Design the core of a 60 Hz relay coil. It leads flux from yoke to hinged armature.

Datum: the core's axis and the yoke's upper face.
- Yoke: 1.6 mm thick, with a 6.45 mm hole, countersunk underneath at 90° to 7.3 mm.
- Bobbin: 11.6 mm high, 6.7 mm bore; ribs narrow its lowest 5 mm to 6.45 mm.
- Armature: its hinge seat is 14 mm up, 10.8 mm from the axis. Closed, it must lie flat on seat and core, or it hums.
- Shading ring: closed copper, 1.2 mm thick, 3.97 mm inner radius, round most of the pole. Its 1.26 mm bar crosses 1.2 mm off the axis, away from the hinge, and stays below the pole face.

At 96 V it must pull 12.75 N mm / 10.8 mm = 1.2 N across 0.5 mm. Five million closings, 55 °C air, 500,000 a year.

The pole face must end level with the hinge seat, whatever the tolerances of yoke and bobbin. So the core has no shoulder on the yoke: a flat ram presses it in, 0.05 mm tight, until the ram meets the seat. The tail is then flared to 7.3 mm in the countersink. The head stays 0.2 mm clear of the bobbin.

It is cold headed from low-carbon steel, which suits the quantity, then slotted, annealed, ground on the pole face and nickel plated. Annealing undoes the magnetic hardening of cold work, which would weaken the pull and hold the armature after switch-off.

The shank is 6.5 mm across, the head 8 mm and 2.2 mm high. Its slot, 1.2 mm wide and 1.55 mm deep, grips the ring's bar and ends inside the head, so the shank keeps its full 33 mm².

Four lips staked over the bar, 0.2 mm below the face, hold the ring down.

The part in CadQuery (millimetres):

```python
"""Core. It has no shoulder: a flat ram presses it into the yoke until the ram meets the armature's seat."""

import cadquery as cq

YOKE_T = 1.6
YOKE_Z = 1.9
PIVOT_Z = 17.5
CORE_D = 6.5
POLE_D = 8
POLE_H = 2.2
TAIL_SINK = 0.4
RING_T = 1.2
SLOT_W = 1.2
SLOT_DEPTH = 1.55
SLOT_X = -1.2  # the ring shades three quarters of the pole, so that the pull stays above the load between half waves
LIP = (0.25, 1.2, 0.15)  # shaved down from the slot's walls onto the ring's bar, under the ground face
BOBBIN_Z = YOKE_Z + YOKE_T
CORE_H = PIVOT_Z - BOBBIN_Z
ON_Z = (True, True, False)
staked = True

core = (
    cq.Workplane("XZ")
    .polyline([(0, -YOKE_T), (CORE_D / 2 + TAIL_SINK, -YOKE_T), (CORE_D / 2, TAIL_SINK - YOKE_T), (CORE_D / 2, CORE_H - POLE_H),
               (POLE_D / 2, CORE_H - POLE_H), (POLE_D / 2, CORE_H), (0, CORE_H)])
    .close()
    .revolve(360, (0, 0), (0, 1))
    .edges("%CIRCLE")
    .edges(cq.selectors.RadiusNthSelector(-1))
    .fillet(0.2)
)

# tight on the shading ring's bar
slot = cq.Workplane("XY", origin=(SLOT_X, 0, CORE_H - SLOT_DEPTH)).box(SLOT_W, POLE_D + 1, SLOT_DEPTH, centered=ON_Z)
core = core.cut(slot)

if staked:
    lips = (
        cq.Workplane("XY", origin=(SLOT_X, 0, CORE_H - SLOT_DEPTH + RING_T))
        .rarray(SLOT_W - LIP[0], POLE_D / 2, 2, 2)
        .box(*LIP, centered=ON_Z)
    )
    core = core.union(lips)

result = core
```
